One ring serves six places in a gate drive: two in cam slots, two as guides and two at the pivots. That makes 3,600 a year.

- Inside: a drawn-cup needle bearing HK1210, or a lined bush. Both are 16 mm outside and 10 mm long, and must stay fixed in the ring.
- Outside: hardened rails 22.05 mm apart, touching 8 mm of the ring's width, or hardened slots 22.3 mm wide.
- Sideways room: 10.7 mm between thrust faces in every place.
- Worst load at a pivot: 4.5 kN on a flat rail.
- Worst load at a cam: 3.3 kN on a convex flank of 13.9 mm radius.
- Motion: less than one turn a stroke, for a million cycles. Greased, up to 60 °C.

A thin needle cup takes its roundness from the ring round it, and the ring also rolls under high pressure. Both call for 100Cr6, turned with stock, hardened to 60 HRC, and ground inside and out in one holding so that the two surfaces run true.

The outside is 22 mm, which leaves 0.05 mm between the rails. The bore is 15.99 mm and grips the bearing by 0.01. That leaves a 3 mm wall.

The convex cam flank is the hardest place. With 10 mm of contact and a combined radius of 6.1 mm, 0.418 x √(3,340 x 206,000 / (10 x 6.1)) gives about 1,400 MPa. The rail gives about 1,360.

At 10.5 mm wide, the ring keeps 0.2 mm of side play and covers the bearing by 0.25 mm at each end. Chamfers of 0.25 mm ease pressing and take the sharp edges off the track.

The part in build123d (millimetres):

```python
"""Cam roller."""

from build123d import *

ROLLER_D, ROLLER_W, BEARING_D, BEARING_L, BEARING_GRIP = 22, 10.5, 16, 10, 0.01
UP = (Align.CENTER, Align.CENTER, Align.MIN)
CUT = Mode.SUBTRACT


def disc(d, z, length, mode=Mode.ADD):
    with Locations((0, 0, z)):
        Cylinder(d / 2, length, align=UP, mode=mode)


def end_edges(builder):
    edges = builder.edges().group_by(Axis.Z)
    return edges[0] + edges[-1]


def make_tube(outer, inner, length):
    with BuildPart() as tube:
        disc(outer, 0, length)
        disc(inner, 0, length, CUT)
    return tube.part


with BuildPart() as roller:
    add(make_tube(ROLLER_D, BEARING_D - BEARING_GRIP, ROLLER_W))
    chamfer(end_edges(roller), (ROLLER_W - BEARING_L) / 2)

result = roller.part
```
